This is the body of a hand-held air tool: it holds a vane motor, carries oily air at 6.2 bar to and from it, and forms the core of the handle under a soft sleeve about 2 mm thick that slides on from the rear. Measured from the front face along the main axis, a gear sleeve screws in with M34 x 1 over the first 9.5 mm and clamps a 32 mm motor stack onto a floor at 63, where air enters through a 5 mm port 11.3 below the axis and exhaust returns at one side, 10 to 14 out; a 2 mm locating pin stands 3.5 out of the stack into this floor, 10.1 below the axis and 8.5 to the right seen from behind; a valve crosses vertically at 73.5 (M10 x 1 plug above, 8 mm guide below, seat edge 3.3 below the axis), and an M12 x 1 inlet seats at 104 inside a 28 mm felt ring. A lever with ears 17 mm apart turns on a 3 mm cross pin at 89, 15 below the axis, and 6,000 bodies are needed a year.

Several passages have to run past each other in one slim body, and at 6,000 a year die casting in A380 aluminium can core them. Front and rear slides form the motor bore and the side ducts, which meet at 81 mm; top and bottom slides form the valve bore. The cores have draft, and the working bores keep stock for machining.

The outside tapers 0.6° from 38 mm, so the sleeve slides on from the rear. At the motor floor this leaves 2.4 mm of wall, and 6.2 bar gives only 0.62 × 16 / 2.4 = 4 N/mm² there. A 44 mm collar, 7 mm long, puts 5 mm of metal round most of the M34 thread; the last 2.5 mm of thread has 2 mm.

Plug and inlet seal on O-rings, so both threads open into plain bores with 30° lead-ins. The lever's lug is 16.4 mm wide between flats. It has flat ends for the drill to start on, with 1.5 mm of metal round the pin there. Between them a blind pocket 10.5 mm wide, cored from the rear as far as 81 mm, runs over the pin and leaves only 13.5 - 12.45 = 1.05 mm above it; the solid 3 mm at each end carries the pin. A ring-shaped plenum spreads the exhaust under the felt.

CAD program (CadQuery, mm):

```python
"""Housing."""

from math import cos, hypot, radians, sin, tan
import cadquery as cq

COLLAR_D, COLLAR_L, BODY_D, BODY_TAPER, HOUSING_L = 44, 7, 38, 0.6, 106.5
MOTOR_D, FLOOR_X = 32, 63
GEAR_THREAD, FINE_PITCH, RUN_OUT = 34, 1, 1.5  # M34 x 1
HOUSING_OUT, HOUSING_THREAD_L = [(COLLAR_D, 0, 0.3), (COLLAR_D, HOUSING_L)], 9.5
HOUSING_IN = [(GEAR_THREAD, 0), (GEAR_THREAD, HOUSING_THREAD_L), (32.9, HOUSING_THREAD_L), (32.9, HOUSING_THREAD_L + RUN_OUT),
              (MOTOR_D, 12), (MOTOR_D, FLOOR_X)]
CAST_STOCK, CORE_DRAFT, CORES_MEET, DUCT_R, VALVE_POCKET = 0.5, 1.8, 81, 13.9, (68.5, 78.5, 6.3, -9)
VALVE_X, PLUG_Z, SEAT_Z, THROAT_Z, GUIDE_Z = 73.5, 16.5, -3.3, -5.5, -17.5  # heights in the cross bore
PLUG_THREAD, PLUG_TAP_L, CHAMBER_D, THROAT_D, GUIDE_SEAT, SPOT_D = 10, 14, 9, 5.2, 8, 10
INLET_THREAD, INLET_TAP_L, INLET_DRILL_L, PASSAGE_D, RECESS_D, RECESS_L = 12, 16.5, 20, 6.5, 28.5, 2.5
INLET_X = HOUSING_L - RECESS_L
GLAND_L = 3.4
GLAND_OVER = 0.4
LEAD_IN = 1
LEAD_ANGLE = 30
DRILL_CONE = tan(radians(31))
LEVER_X = 89
LEVER_Z = -15
LEVER_PIN_D = 3
LUG_HALF = 8.2
LUG_L, LUG_H = 10, 6.6  # at its root; the drill starts on its flat end, with a land of 1.5 at least
NOTCH = [(81.3, -23), (81.3, -16.5), (82.8, -16.5), (85.5, -11.5), (95.8, -11.5), (95.8, -16.5), (97.8, -16.5), (97.8, -23)]
PLENUM_L = 6
PLUG_HEAD_D = 13
PORT_R = 11.3
PORT_ANGLE = 40
DOWEL_R = 13.2


def chamfered(corners, bore=False):
    """The (diameter, z) points of a turned outline, with its chamfers cut."""
    face = 99 if bore else 0
    line, points = [(face, corners[0][1]), *corners, (face, corners[-1][1])], []
    for before, (d, z, *size), after in zip(line, line[1:], line[2:]):
        for other in (before, after) if size else ():
            dr, dz = (other[0] - d) / 2, other[1] - z
            scale = size[0] / hypot(dr, dz)
            points.append((d + 2 * dr * scale, z + dz * scale))
        points += [] if size else [(d, z)]
    return points


def turned(outside, inside=0, axis="Z"):
    """A turned piece about the Z or X axis; inside is an outline or a plain bore."""
    if not isinstance(inside, list):
        inside = [(inside, outside[0][1]), (inside, outside[-1][1])]
    points = chamfered(outside) + chamfered(inside, bore=True)[::-1]
    if axis == "Z":
        profile, end = [(d / 2, z) for d, z in points], (0, 1, 0)
    else:
        profile, end = [(z, d / 2) for d, z in points], (1, 0, 0)
    return cq.Workplane("XZ").polyline(profile).close().revolve(360, (0, 0, 0), end)


def gland(thread, face):
    """An O-ring's bore above a thread, with its lead-in, as far as the face."""
    d = thread + GLAND_OVER
    return [(d, face - GLAND_L), (d, face - LEAD_IN), (d + 2 * LEAD_IN * tan(radians(LEAD_ANGLE)), face)]


def polar(radius, angle):
    return radius * cos(radians(angle)), radius * sin(radians(angle))


def body_r(x):
    return BODY_D / 2 - (x - COLLAR_L) * tan(radians(BODY_TAPER))


def drafted(section, plane, length, draft):
    """A sketch drawn out along the plane's normal, widening by the draft angle."""
    solids = []
    for face in section:
        near = face.outerWire()
        far = near.offset2D(abs(length) * tan(radians(draft)), "intersection")[0]
        solids.append(cq.Solid.makeLoft([near, far.moved(cq.Location((0, 0, length)))]))
    return cq.Workplane(obj=cq.Compound.makeCompound(solids).moved(plane.location))


def ducts(y0, y1, low, hub, length):
    """A pair of cored passages from their narrow end: between |y| = y0 and y1, above low, outside the hub."""
    section = cq.Sketch().push([(0, low + 20)]).rect(2 * y1, 40).reset()
    if y0:
        section = section.rect(2 * y0, 40, mode="s")
    section = section.circle(DUCT_R, mode="i").circle(hub, mode="s").clean().vertices().fillet(1)
    return drafted(section, cq.Plane.named("YZ", (CORES_MEET, 0, 0)), length, CORE_DRAFT)


def housing_cores():
    """What the die's front, rear, top and bottom slides leave hollow."""
    end, floor, seat, meet = HOUSING_L + CAST_STOCK, FLOOR_X - CAST_STOCK, INLET_X + CAST_STOCK, THROAT_Z - CAST_STOCK
    top = turned([(4.2, meet), (4.5, -3.5), (7.2, -2.5), (8.6, 20)]).translate((VALVE_X, 0, 0))
    bottom = turned([(7.6, -20), (6.6, meet, 0.5)]).translate((VALVE_X, 0, 0))

    front = turned([(32.4, -CAST_STOCK), (31.5, 11), (29.4, floor), (10.6, floor), (10, FLOOR_X + 1.5, 0.4)], axis="X")
    front = front.union(ducts(7.5, 20, -6, 5, floor - CORES_MEET))
    pin = polar(DOWEL_R, PORT_ANGLE)  # the feed passage; the locating pin's hole and its funnel
    for (down, aside), d, depth, taper in (((PORT_R, 0), 5.6, VALVE_X - 1 - floor, 3), (pin, 2.9, 4.7, 3), (pin, 4.6, 1.8, 30)):
        cone = cq.Solid.makeCone(d / 2, d / 2 - depth * tan(radians(taper)), depth,
                                 cq.Vector(floor, aside, -down), cq.Vector(1, 0, 0))
        front = front.union(cq.Workplane(obj=cone))

    rear = (
        turned([(5.4, VALVE_X + 5.5), (6, 85), (9.4, 86), (10.6, seat), (RECESS_D - 1, seat), (RECESS_D - 0.6, end)], axis="X")
        .union(ducts(8.8, 20, -7.8, 5, end - CORES_MEET))
        .union(ducts(0, 5, -12.2, 8.9, end - CORES_MEET))
        .union(turned([(24.5, seat - PLENUM_L), (25, seat)], [(18.9, seat - PLENUM_L), (18.4, seat)], "X"))  # spreads the exhaust over the felt
    )
    return front, rear, top, bottom


def housing_skin():
    """The casting's outside, with stock on the collar and both ends."""
    end, collar = HOUSING_L + CAST_STOCK, COLLAR_D + CAST_STOCK
    skin = turned([(collar, -CAST_STOCK), (collar, COLLAR_L - 0.2), (BODY_D, COLLAR_L), (2 * body_r(end), end, 1.5)], axis="X")
    # the lug round the lever's pin
    narrower = 2 * (LUG_HALF + 1) * tan(radians(2))
    lug = (
        cq.Workplane("XZ", origin=(LEVER_X, 0, LEVER_Z))
        .slot2D(LUG_L, LUG_H)
        .workplane(offset=LUG_HALF + 1)
        .slot2D(LUG_L - narrower, LUG_H - narrower)
        .loft()
    )
    skin = skin.union(lug).union(lug.mirror("XZ"))
    for x0, x1, y, top in ((NOTCH[0][0], NOTCH[-1][0], LUG_HALF, LEVER_Z + 4.3), VALVE_POCKET):  # flats for the lever's ears; pockets that thin the wall
        section = (
            cq.Sketch()
            .polygon([(x0, -23), (x1, -23), (x1, top), (x0, top), (x0, -23)])
            .vertices(">Y")
            .fillet(1.5)
        )
        pocket = drafted(section, cq.Plane.named("XZ", (0, -y, 0)), 13, 2)
        skin = skin.cut(pocket).cut(pocket.mirror("XZ"))
    return skin


valve_bore = [(SPOT_D, -20), (SPOT_D, GUIDE_Z), (GUIDE_SEAT, GUIDE_Z), (GUIDE_SEAT, THROAT_Z), (THROAT_D, THROAT_Z),
              (THROAT_D, SEAT_Z - (CHAMBER_D - THROAT_D) / 2 * DRILL_CONE), (CHAMBER_D, SEAT_Z), (CHAMBER_D, PLUG_Z - PLUG_TAP_L),
              (PLUG_THREAD, PLUG_Z - PLUG_TAP_L), (PLUG_THREAD, PLUG_Z - GLAND_L), *gland(PLUG_THREAD, PLUG_Z), (PLUG_HEAD_D + 0.5, PLUG_Z), (PLUG_HEAD_D + 0.5, 20)]
core, drill_x = INLET_THREAD - FINE_PITCH, INLET_X - INLET_DRILL_L
inlet_bore = [(PASSAGE_D, VALVE_X), (PASSAGE_D, drill_x - (core - PASSAGE_D) / 2 * DRILL_CONE), (core, drill_x), (core, INLET_X - INLET_TAP_L),
              (INLET_THREAD, INLET_X - INLET_TAP_L), (INLET_THREAD, INLET_X - GLAND_L), *gland(INLET_THREAD, INLET_X), (RECESS_D, INLET_X), (RECESS_D, HOUSING_L)]
housing = housing_skin()
for slide in housing_cores():
    housing = housing.cut(slide)
housing = (
    housing
    .intersect(turned(HOUSING_OUT, axis="X"))
    .cut(turned(HOUSING_IN, axis="X"))
    .cut(turned(inlet_bore, axis="X"))
    .cut(turned(valve_bore).translate((VALVE_X, 0, 0)))
    .cut(cq.Workplane("XZ", origin=(LEVER_X, 0, LEVER_Z)).circle(LEVER_PIN_D / 2).extrude(15, both=True))
)

result = housing
```
